A thin steel strip seals the slot of a linear axis. At each end of the carriage a small ramp must lift the strip so that it glides over; the same part serves both ends.

Interfaces, with heights above the axis's mounting face and lengths outward from the carriage's end face:
- The strip is 16 mm wide and 0.1 mm thick, and should lie on an arc of R100 whose top, at 35.7, is 15 mm inside the end face.
- Carriage: end face 22.5 mm wide from 32.4 up, and a neck 10.2 mm wide below it, down to 29.5, where the carriage's body runs on outward. A socket 4.4 x 3.2 mm, centred at 31.5, narrows by 1.5 degrees a side. It opens into a window 12 mm in.
- The axis's top is at 32, with a slot 11.4 mm wide.
- A shoe presses the strip down from 9.5 mm outward.

The strip slides over it at 0.6 m/s, unlubricated, with 1 to 2 N. It must fit without screws. 12,000 a year.

Acetal slides on steel without grease and springs well enough for a clip, so ramp and fastening are one moulding. The mould parts under the ramp, and the gate is at the side, away from the sliding face.

The top follows the strip's R100, so the strip lies on a surface and not on an edge; the rims are rounded to 0.6 mm. At 15.4 mm the ramp is almost as wide as the strip, and its length of 4.5 mm ends well before the shoe.

The clip is a fork that tapers with the socket, with 0.15 mm of play all round. A 1.7 mm gap lets the two prongs close on the way in. Their barbs then spread 0.5 mm behind the socket's walls, with 0.3 mm to spare lengthwise.

The strip presses on the ramp in front of its support and would tip it. The fork holds against this, 12 mm deep in the socket: with 0.3 mm of play between floor and roof it leans 1.4 degrees, and the ramp's outer end sinks 0.26 mm, which leaves 0.14 mm over the axis's top. A leg 8 mm wide reaches 2.6 mm below the ramp, into the slot, and joins the fork to the ramp. It can't stop the tipping itself, as the barbs' 0.3 mm lets it push off from the neck.

The model, in build123d:

```python
"""Strip deflector. A ramp under the strip. Its back lies on y = 0, against the carriage's bridge; its clip points to -y."""

import math
from build123d import *

SIZE = 32  # width and height of the profile
DRAFT = 1
DIE_DRAFT = 1.5
BED_Z = 31.7
BRIDGE_L = 30
BRIDGE_Z = 32.4
SOCKET_W, SOCKET_H, SOCKET_Z = 4.4, 3.2, 31.5  # mouth of the cored socket for a deflector's clip
CATCH_L = 6
STRIP_T = 0.1
CREST_R, TROUGH_R, WAVE_ANGLE = 100, 55, 13  # the wave is one crest between two troughs
WAVE_RISE = (CREST_R + TROUGH_R) * (1 - math.cos(math.radians(WAVE_ANGLE)))
DEFLECTOR_W, DEFLECTOR_L, DEFLECTOR_TIP_R = 15.4, 4.5, 0.6
DEFLECTOR_LEG_W, DEFLECTOR_LEG_T, DEFLECTOR_LEG_Z = 8, 1.5, 29.8
FORK_L, FORK_PLAY, FORK_GAP, FORK_ROOT, FORK_BARB = BRIDGE_L / 2 - 0.5, 0.15, 1.7, 3.5, 0.5  # its two-pronged clip
LATCH_PLAY = 0.3  # how far each barb can go on past its catch


def across(y, z=0):
    """The plane across the axis at y; its normal points to -y, as the clip does."""
    return Plane((0, y, z), x_dir=(1, 0, 0), z_dir=(0, -1, 0))


def panel(width, bottom, top, radius, x=0):
    """A rounded rectangle between two heights."""
    with BuildSketch(mode=Mode.PRIVATE) as shape:
        with Locations((x, (bottom + top) / 2)):
            RectangleRounded(width, top - bottom, radius)
    return shape.sketch


def drafted(outline, plane, reach, angle=DRAFT):
    """The outline extruded from the plane, narrowing as it goes; a negative angle widens it."""
    with BuildPart(mode=Mode.PRIVATE) as prism:
        with BuildSketch(plane):
            add(outline)
        way = plane.z_dir * math.copysign(1, reach)
        extrude(amount=abs(reach), dir=way)
        draft(prism.faces().filter_by(plane, reverse=True), Plane(plane.origin, z_dir=way), angle)
    return prism.part


def socket_mouth(play=0):
    return panel(SOCKET_W - 2 * play, SOCKET_Z - SOCKET_H / 2 + play, SOCKET_Z + SOCKET_H / 2 - play, 0.75 - play)


underside = Plane.XY.offset(BRIDGE_Z)
catch = (BRIDGE_L - CATCH_L) / 2 + LATCH_PLAY
wall = SOCKET_W / 2 - catch * math.tan(math.radians(DIE_DRAFT))
with BuildPart() as deflector:
    add(drafted(panel(DEFLECTOR_W, 0, DEFLECTOR_L, 0.8), underside, WAVE_RISE))
    with Locations((0, -BRIDGE_L / 2, BED_Z + WAVE_RISE - CREST_R + STRIP_T / 2)):
        Cylinder(CREST_R - STRIP_T / 2, SIZE, rotation=(0, 90, 0), mode=Mode.INTERSECT)
    fillet(deflector.faces().sort_by(Axis.Z)[-1].edges(), DEFLECTOR_TIP_R)
    with BuildSketch(underside):
        add(panel(DEFLECTOR_LEG_W, 0, DEFLECTOR_LEG_T, 0.4))
    extrude(amount=DEFLECTOR_LEG_Z - BRIDGE_Z)
    add(drafted(socket_mouth(FORK_PLAY), across(0.2), FORK_L + 0.2, DIE_DRAFT))
    with BuildSketch(underside):
        Polygon((0, -catch), (0, -FORK_L), (wall - 0.3, -FORK_L), (wall + FORK_BARB, -catch - 0.5), (wall + FORK_BARB, -catch), align=None)
        mirror(about=Plane.YZ)
    extrude(amount=2 * (SOCKET_Z - BRIDGE_Z))
    with BuildSketch(underside):
        add(panel(FORK_GAP, -FORK_L - FORK_GAP, -FORK_ROOT, 0.8))
    extrude(amount=SOCKET_H, both=True, mode=Mode.SUBTRACT)

result = deflector.part
```
